Each end of a gearbox's output shaft needs a part that clamps the ball bearing and gives the oil seal a surface to run on. Distances are from the bearing's outer face, outward.
- Shaft: 35 mm across up to 5 mm, then a relief, then an M33 x 1.5 thread from 8 to 22 mm.
- Bearing 6007: only its inner ring, about 43 mm across, may be touched.
- Lip seal 52 x 65 x 8 mm: at 9 to 17 mm, with its lip at about 11.4 mm. It is already in the cover when this part goes on.
- Cover: 56 mm bore up to 9 mm; its outer face is at 21 mm, and the part should end flush with it.
- It can be tightened only from the outer end.
- Tooth force on the shaft: 8 N m / 30 mm = 270 N.
- 1,500 rpm both ways; oil inside, coolant mist outside.
- Two per gearbox, 600 a year.

One turned ring does both jobs: its inner end presses on the bearing, and its outside is the seal's track.

The end face is 42 mm across, so it stays on the bearing's inner ring. After 2 mm it steps out to a 20 degree cone, which rises from 48.3 to 52 mm. The collar is screwed in through a seal that is already fitted, and a square edge at 52 mm would cut the lip.

Inside, a 35.1 mm bore, 8 mm long, clears the shaft's seat and relief, and 13 mm of M33 x 1.5 thread follows. That is ample for a few hundred newtons of thrust. Since the shaft turns both ways, thread locker secures it and also blocks the oil's path along the thread.

Two 4.5 mm holes in the outer face take a pin spanner. They are 6 mm deep and end 3.6 mm short of the lip's line, so the track under the lip has full metal behind it.

The steel is 42CrMo4, because the track can be induction hardened and ground. Nickel plating protects the exposed end.

The part in CadQuery (millimetres):

```python
"""Seal collar. Z runs outward along the shaft from the gearbox's centre; the bearing's outer face lies at z = 50."""

import math
import cadquery as cq

LIP_ANGLE, LIP_START = 20, {17: 15.8, 28: 25.3, 52: 48.3}  # the cone that leads a lip seal onto its track, and its small end for each track
COVER_END = 71
OUT_BEARING = (35, 62, 14)
OUT_SPAN = 36
OUT_SEAL = (52, 65, 8)
OUT_SHOULDER = 42
OUT_SEAT_END = 55
OUT_THREAD = 33
PIN_CIRCLE, PIN_HOLE, PIN_DEEP = 44, 4.5, 6


def lip_cone(track, z, way):
    """The two corners of a seal's lead-in: its small end at z, and the track's edge that way from it."""
    start = LIP_START[track]
    return [(start, z), (track, z + way * (track - start) / 2 / math.tan(math.radians(LIP_ANGLE)))]


OUT_BACK = OUT_SPAN + OUT_BEARING[2]
OUT_THREAD_AT = OUT_SEAT_END + 3
COLLAR_CONE = lip_cone(OUT_SEAL[0], OUT_BACK + 2, 1)  # the collar is screwed in through its seal
COLLAR_OUTSIDE = [(OUT_SHOULDER, OUT_BACK), (OUT_SHOULDER, OUT_BACK + 2), *COLLAR_CONE, (OUT_SEAL[0], COVER_END)]
COLLAR_INSIDE = [(OUT_THREAD, COVER_END), (OUT_THREAD, OUT_THREAD_AT), (OUT_BEARING[0] + 0.1, OUT_THREAD_AT), (OUT_BEARING[0] + 0.1, OUT_BACK)]

collar = (
    cq.Workplane("XZ")
    .polyline([(d / 2, z) for d, z in COLLAR_OUTSIDE + COLLAR_INSIDE])
    .close()
    .revolve(360, (0, 0, 0), (0, 1, 0))
)
collar = collar.faces("<Z").edges().chamfer(0.3)
collar = collar.faces(">Z").edges(cq.selectors.RadiusNthSelector(-1)).chamfer(1)
collar = (
    collar.faces(">Z")
    .workplane(origin=(0, 0, COVER_END))
    .polarArray(PIN_CIRCLE / 2, 90, 360, 2)
    .hole(PIN_HOLE, PIN_DEEP)  # for a pin spanner
)

result = collar
```
